Front plate of a gear pump for filled resins: 25 bar in use, rated at 35. Two per robot, 600 a year.

Origin: the drive shaft's axis, on the face where the gears run; y is up. The second shaft is at y = -17. Both 8 mm shafts turn in bushes 10 mm across and 8 long, and the gears have 0.5 mm root fillets. The gear chamber opens to the inlet at (14, -8.5) and the outlet at (-14, -8.5). A 40 x 1.5 O-ring surrounds it.

Behind are 4 mm dowels at (±22, -20) and M4 screws at (0, 18.5) and (±11, -32.5). Four M5 bolts from the front, at (±22, 8) and (±22, -32), hold the pump to its wall.

Each side needs a G1/8 connection upwards and one forwards. A G1/8 relief cartridge, seating 19.5 mm deep, must join outlet to inlet.

The gears rub on this face, so it needs a hard surface that resists resin. Stainless 420 can be milled soft in four set-ups, then hardened and ground.

The plate is 60 x 62 x 24 mm. Bush pockets are 8.5 mm deep, to leave room for the gear fillets. Vertical and forward drillings meet at each port, so all four connections share two passages.

A cross drilling at mid-thickness joins them and steps from 7 to 4.2 mm, which forms the relief cartridge's seat. It passes 1.4 mm in front of the bush pockets.

Grooves 0.8 mm deep release liquid trapped at the gear mesh, and others drain the bushes to the inlet.

At 35 bar over the O-ring's 41.5 mm circle, the parting force is 4.7 kN. Four M5 bolts take 1.2 kN each, or 83 MPa.

The model, in build123d:

```python
"""Pump port plate."""

from functools import cache
from math import cos, pi, radians, sin
from build123d import *

X, Y, Z = Vector(1, 0, 0), Vector(0, 1, 0), Vector(0, 0, 1)
PITCH = {3: 0.5, 4: 0.7, 5: 0.8, 6: 1, 8: 1.25}
CLEARANCE = {3: 3.4, 4: 4.5, 5: 5.5, 6: 6.6}
COUNTERBORE = {3: 6, 4: 7.5, 5: 9.5, 6: 11}
PORT = 9.73
PORT_CORE = 8.8
LEAD_IN = 0.4
SLIP = 0.02
HOSE_BORE = 4.8
PUMP_HALF = 30
PUMP_Y = (-38, 24)
PORT_PLATE_T = 24
PUMP_PORT_X = 14
GEAR_MODULE = 1
GEAR_TEETH = 17
PUMP_BUSH = (8, 10, 8)
RELIEF_LAND, RELIEF_END, RELIEF_W = pi * GEAR_MODULE * cos(radians(20)) ** 2, 8, 3  # grooves at the mesh
DRAIN_W, DRAIN_ANGLE, DRAIN_SPAN, SIDE_GROOVE_H = 1.6, 40, (4.5, 10.5), 0.8  # grooves from the bushes to the inlet
CARTRIDGE_Y, CARTRIDGE_DEPTH, CROSS_D = -1, 19.5, 4.2  # the relief valve across a pump
PUMP_SCREWS = [(0, 18.5), (-11, -32.5), (11, -32.5)]
GEAR_CENTRES, GEAR_FILLET = GEAR_MODULE * GEAR_TEETH, 0.5
PUMP_BOLTS, PUMP_DOWELS = [(x, y) for x in (-22, 22) for y in (-32, 8)], [(-22, -20), (22, -20)]
PLATE_GROOVE = (41.5, 2, 1.15)  # for O-ring 40 x 1.5


def at(point, way=Z, x_dir=None):
    """A place at point whose z axis points along way."""
    return Plane(Vector(point), x_dir=x_dir, z_dir=way).location


def level(points, z):
    return [(a, b, z) for a, b in points]


def across(half):
    return (-half, half)


def outline(corners):
    """A flat face through corners (a, b) or (a, b, radius)."""
    with BuildSketch(mode=Mode.PRIVATE) as sketch:
        Polygon(*[c[:2] for c in corners], align=None)
        for c in corners:
            if len(c) > 2 and c[2]:
                fillet(sketch.vertices().sort_by_distance((*c[:2], 0))[0], c[2])
    return sketch.sketch


def rectangle(a, b, radius=0):
    return [(a[0], b[0], radius), (a[1], b[0], radius), (a[1], b[1], radius), (a[0], b[1], radius)]


def about(centre, size):
    return (centre - size / 2, centre + size / 2)


SECTION = {"x": Plane.YZ, "y": Plane.XZ, "z": Plane.XY}  # corners are (y, z), (x, z) and (x, y)


def sweep_along(axis, face, span, mode=Mode.ADD):
    way = {"x": X, "y": Y, "z": Z}[axis]
    extrude(Location(way * min(span)) * (SECTION[axis].location * face), abs(span[1] - span[0]), dir=way, mode=mode)


def prism(axis, corners, span, mode=Mode.ADD):
    sweep_along(axis, outline(corners), span, mode)


def turned(profile, places=(Location(),), mode=Mode.ADD):
    """The profile (radius, z) revolved, at each of the places."""
    with BuildPart(mode=Mode.PRIVATE) as body:
        revolve(Plane.XZ.location * outline(profile), Axis.Z)
    with Locations(*places):
        add(body.part, mode=mode)


def holes(points, way, profile):
    """Holes that enter at the points and run along way; profile is (diameter, depth) from the mouth on."""
    section = [(0, 0), *((d / 2, depth) for d, depth in profile)] + [(0, profile[-1][1])] * bool(profile[-1][0])
    turned(section, [at(p, way) for p in points], Mode.SUBTRACT)


def drilled(points, way, d, depth, point=False):
    holes(points, way, [(d, 0), (d, depth)] + [(0, depth + 0.3 * d)] * point)


def bored(points, way, d, depth):
    """A seat with a lead-in chamfer."""
    holes(points, way, [(d + 2 * LEAD_IN, 0), (d, LEAD_IN), (d, depth)])


def reamed(points, way, d, depth, run_out=1):
    """A blind dowel hole, drilled deeper than it is reamed."""
    core = round(d - 0.2, 1)
    holes(points, way, [(d + 2 * LEAD_IN, 0), (d, LEAD_IN), (d, depth), (core, depth), (core, depth + run_out), (0, depth + run_out + 0.3 * core)])


def counterbored(points, way, size, depth, sunk):
    holes(points, way, [(COUNTERBORE[size], 0), (COUNTERBORE[size], sunk), (CLEARANCE[size], sunk), (CLEARANCE[size], depth)])


def tapped(points, way, size, depth):
    """Blind threads, drilled three pitches deeper."""
    core, floor = size - PITCH[size], depth + 3 * PITCH[size]
    holes(points, way, [(size, 0), (size, depth), (core, depth), (core, floor), (0, floor + 0.3 * core)])


def grooved(points, way, mean, width, depth):
    """Face grooves for O-rings."""
    turned(rectangle(about(mean / 2, width), (0, depth)), [at(p, way) for p in points], Mode.SUBTRACT)


def ported(points, way, depth, run_out=1.5):
    """G1/8 ports with a flat floor."""
    holes(points, way, [(PORT, 0), (PORT, depth), (PORT_CORE, depth), (PORT_CORE, depth + run_out)])


SHAFTS = [(0, 0), (0, -GEAR_CENTRES)]
MESH = (0, -GEAR_CENTRES / 2)
PUMP_PORTS = [(x, MESH[1]) for x in across(PUMP_PORT_X)]


def slots(runs, width):
    """Slots, each between two points."""
    with BuildSketch(mode=Mode.PRIVATE) as sketch:
        for start, end in runs:
            SlotCenterPoint((Vector(start) + Vector(end)) / 2, end, width)
    return sketch.sketch


def pump_plate(thickness):
    prism("z", rectangle(across(PUMP_HALF), PUMP_Y, 2), (0, thickness))


RELIEFS = [((side * RELIEF_LAND / 2, side * RELIEF_END), about(MESH[1], RELIEF_W)) for side in (-1, 1)]
DRAINS = [[(r * sin(radians(DRAIN_ANGLE)), y + way * r * cos(radians(DRAIN_ANGLE))) for r in DRAIN_SPAN] for (_, y), way in zip(SHAFTS, (-1, 1))]


def side_grooves():
    """In both side plates: two grooves relieve the liquid that the mesh traps, and two more keep bushes and shaft seal at the inlet's pressure."""
    with BuildSketch(mode=Mode.PRIVATE) as sketch:
        for x, y in RELIEFS:
            add(outline(rectangle(sorted(x), y, DRAIN_W / 2)))
        add(slots(DRAINS, DRAIN_W))
    return sketch.sketch


CARTRIDGE_AT = (PUMP_HALF, CARTRIDGE_Y, PORT_PLATE_T / 2)


@cache
def make_pump_port_plate():
    """Supply and return are at +x, feed and pressure sensor at -x; the relief valve shuts a cross drilling from outlet to inlet."""
    with BuildPart() as plate:
        pump_plate(PORT_PLATE_T)
        bored(level(SHAFTS, 0), Z, PUMP_BUSH[1], PUMP_BUSH[2] + GEAR_FILLET)
        grooved([(*MESH, 0)], Z, *PLATE_GROOVE)
        sweep_along("z", side_grooves(), (0, SIDE_GROOVE_H), Mode.SUBTRACT)
        reamed(level(PUMP_DOWELS, 0), Z, 4 + SLIP, 7)
        tapped(level(PUMP_SCREWS, 0), Z, 4, 8.5)
        counterbored(level(PUMP_BOLTS, PORT_PLATE_T), -Z, 5, PORT_PLATE_T, 5.2)
        ported(level(PUMP_PORTS, PORT_PLATE_T), -Z, 7)
        drilled(level(PUMP_PORTS, 0), Z, 5.2, PORT_PLATE_T)
        top = [(x, PUMP_Y[1], PORT_PLATE_T / 2) for x, _ in PUMP_PORTS]
        ported(top, -Y, 7)
        drilled(top, -Y, HOSE_BORE, PUMP_Y[1] + GEAR_CENTRES / 2)
        ported([CARTRIDGE_AT], -X, 7)
        holes([CARTRIDGE_AT], -X, [(7, 0), (7, CARTRIDGE_DEPTH), (CROSS_D, CARTRIDGE_DEPTH), (CROSS_D, PUMP_HALF + PUMP_PORT_X)])
    return plate.part


result = make_pump_port_plate()
```
